Beside each cabinet opening, front and rear, a narrow upright cover has to carry the cabinet's wavy wall line down to the skirt. This one is used four times per analyzer, so 240 a year.

Measure sideways from the cabinet's middle, upward from the bench, and in depth from the nominal wall plane. The opening's edge is at 253 mm and the neighbouring side cover starts at 298.4 mm. The visible face follows a line that lies 6 mm inside the plane at height 14, 2 mm outside it at 85, 7 mm inside it at 160, then straight up to 179.6. The two corners are rounded to 300 and 250 mm, which brings the face at 85 back level with the plane. A plastic plate from 291 to 301 mm stands behind the seam, and its edge will be cut to your rear face. People lean on the free edge with 50 N. The finish must match painted neighbours.

The wave curves one way only, so flat sheet can follow it by rolling, with no form tool. The post is 3 mm 5052 aluminium, laser-cut, rolled to the 300 and 250 mm radii and powder coated.

It runs from 253 to 297.6 mm, 44.6 mm wide, which leaves an even 0.8 mm seam to the side cover. It has no holes: the rear face is glued to the plate along a strip 6.6 mm wide, so no screw shows.

The free edge overhangs the plate by 38 mm. A push of 50 N there, spread over the 165.6 mm height, gives 50 x 38 / 248 mm³ = 8 MPa, far below the sheet's yield. The narrow bond is the part to watch, so the faces must be clean and keyed before gluing.

The model, in build123d:

```python
"""Left post, drawn in the rear wall. The origin is on the bench under the cabinet's middle, so the nominal wall plane is at y = 305."""

import math
from functools import cache
from build123d import *

RIGHT = (1, 0, 0)
BACK = (0, 1, 0)
CAB_W = 660
CAB_D = 610
CAB_H = 394
SKIRT = 14
WAIST = 180
SEAM = 0.8
SEAM_X = CAB_W / 2 - 32
WAVE = [(6, SKIRT), (-2, 85), (7, 160), (7, 200), (-2, 275), (10, CAB_H)]  # the walls' inset at each height, before the corners are rounded
WAVE_RADII = [300, 250, 250, 180, 27]
WALL = 3
OPEN_X, OPEN_TOP, OPEN_R = 253, 295, 12
LID_LEAN = math.degrees(math.atan2(WAVE[5][0] - WAVE[4][0], WAVE[5][1] - WAVE[4][1]))


def parallel(points, radii, by):
    """The filleted line that runs at a distance to the left of another."""
    p = [Vector(q) for q in points]
    n = [Vector(-(b - a).Y, (b - a).X).normalized() for a, b in zip(p, p[1:])]
    moved = [p[0] + n[0] * by, *(q + (a + b) * (by / (1 + a.dot(b))) for q, a, b in zip(p[1:], n, n[1:])), p[-1] + n[-1] * by]
    return moved, [r - math.copysign(1, a.cross(b).Z) * by for r, a, b in zip(radii, n, n[1:])]


def strip(plane, points, radii, t):
    """The section of a bent sheet: it lies t thick to the left of the filleted line."""
    inner, inner_radii = parallel(points, radii, t)
    with BuildSketch(plane) as section:
        with BuildLine():
            FilletPolyline(*points, radius=radii)
            FilletPolyline(*inner, radius=inner_radii)
            Line(points[0], inner[0])
            Line(points[-1], inner[-1])
        make_face()
    return section.sketch


def push(sketch, way, length, mode=Mode.ADD):
    extrude(sketch, length, dir=way, mode=mode)


def wave(z0, z1, half=CAB_D / 2):
    """The rear wall's line (y, z) between two heights, and its radii."""
    def inset(z):
        (a, za), (b, zb) = next(pair for pair in zip(WAVE, WAVE[1:]) if z <= pair[1][1])
        return a + (b - a) * (z - za) / (zb - za)
    corners = [(point, r) for point, r in zip(WAVE[1:], WAVE_RADII) if z0 < point[1] < z1]
    points = [(inset(z0), z0), *(point for point, _ in corners), (inset(z1), z1)]
    return [(half - w, z) for w, z in points], [r for _, r in corners]


def opening(gap=0):
    """The opening in the front and the rear."""
    with BuildSketch(Plane.XZ) as window:
        Rectangle(2 * (OPEN_X - gap), OPEN_TOP - gap, align=(Align.CENTER, Align.MIN))
        fillet(window.vertices().group_by(Axis.Y)[-1], OPEN_R - gap)
    return window.sketch


def surround(z0, z1, x0, x1):
    """A rolled band of the rear wall, less the opening; turned half round, it fits the front."""
    push(strip(Plane.YZ.offset(x0), *wave(z0, z1), WALL), RIGHT, x1 - x0)
    square = Vector(BACK).rotate(Axis.X, LID_LEAN)  # tilts only the cut at the opening's top, which this post doesn't reach
    extrude(Pos(0, CAB_D / 2 - WALL / 2) * opening(), 20, dir=square, both=True, mode=Mode.SUBTRACT)


SKIN_X = SEAM_X - SEAM / 2


@cache
def make_left_post():
    with BuildPart() as post:
        surround(SKIRT, WAIST - SEAM / 2, 0, SKIN_X)
    return post.part


result = make_left_post()
```
